A 60 W pump motor stands upright in a closed instrument head above a hot bath. It needs a small wheel on its upper shaft end to pull air up along its windings.

Heights are from the shaft's end:
- Shaft 6 mm (5.98 actual) with a flat 2.5 mm from its axis over the last 8 mm, and an M3 thread in the end.
- The motor's bearing housing, 16 mm in diameter, ends 17 mm below; its coil ends 22 mm below.
- Room: 70 mm diameter, and 25 mm above the shaft's end.
- Speed 3,000 rpm, one direction. The wheel must not slip or work upwards.
- Air at up to 90 °C, continuous running; flame-retardant material.
- It must come off with a screwdriver.

Yearly quantity: 2,500.

Continuous warmth beside a motor, and the need for a flame-retardant material, lead to PPS with 40% glass, which keeps its shape at 90 °C. Injection moulding forms disc, hub and vanes in one shot with a simple parting at the back of the disc.

The disc is 58 mm in diameter and 2 mm thick and sits on top. Eight radial vanes, 2 mm thick, face down to the motor, so air is drawn up along it and thrown outwards. The vanes start 10 mm from the axis, clear of the 10.5 mm hub, which leaves an open eye for the air. The wheel is 14 mm high with its disc, and the vanes stop 5 mm above the bearing housing.

The hub takes 7 mm of shaft in a D-shaped bore. The flat carries the torque, and an M3 screw through the 2 mm disc holds the wheel down. The bore is 0.2 mm over the shaft at its mouth and tapers for draft to about 0.05 mm at the bottom, where it centres the wheel.

CAD program (build123d, mm):

```python
"""Motor fan. Its vanes face the motor and draw air up along it.

Drawn upside down: z = 0 is the back of the disc, the vanes point up, and the shaft's end seats at z = 2.
"""

from build123d import *

M3_CLEAR = 3.4
HUB_DEPTH = 7
COOLER_D = 58
COOLER_H = 14
SHAFT_D = 6
SHAFT_FLAT = 2.5
HUB_H = HUB_DEPTH + 2
CUT = Mode.SUBTRACT
CENTRE = [(0, 0)]


def level(z):
    return Plane.XY.offset(z)


def across(x):
    return Plane.YZ.offset(x)


def rods(plane, d, spots, length, taper=0, mode=Mode.ADD):
    with BuildSketch(plane) as sketch, Locations(*spots):
        Circle(d / 2)
    extrude(sketch.sketch, length, taper=taper, mode=mode)


def holes(plane, d, spots, reach=2):
    rods(plane.offset(-reach), d, spots, 2 * reach, mode=CUT)


def pads(plane, size, spots, length, r=0, taper=0, mode=Mode.ADD):
    """Rectangles with corner radius r; half their width makes slots or circles of them."""
    with BuildSketch(plane) as sketch, Locations(*spots):
        if not r:
            Rectangle(*size)
        elif r < min(size) / 2:
            RectangleRounded(*size, r)
        elif size[0] == size[1]:
            Circle(r)
        else:
            SlotOverall(max(size), min(size), rotation=90 * (size[1] > size[0]))
    extrude(sketch.sketch, length, taper=taper, mode=mode)


def flatted(z, length, play, taper=0, mode=Mode.ADD):
    with BuildSketch(level(z)) as section:
        Circle((SHAFT_D + play) / 2)
        split(bisect_by=across(SHAFT_FLAT + play / 2), keep=Keep.BOTTOM)
    extrude(section.sketch, length, taper=taper, mode=mode)


d = COOLER_D
height = COOLER_H
vanes = 8
mouth = HUB_H
depth = -HUB_DEPTH

with BuildPart() as part:
    rods(Plane.XY, d, CENTRE, 2, 1)
    rods(Plane.XY, 10.5, CENTRE, HUB_H, 1)
    for k in range(vanes):
        pads(Plane.XY.rotated((0, 0, 360 * k / vanes)), (d / 2 - 10.5, 2), [(d / 4 + 4.75, 0)], height, taper=1)
    flatted(mouth, depth, 0.18, 0.6, CUT)
    holes(Plane.XY, M3_CLEAR, CENTRE, height)

result = part.part
```
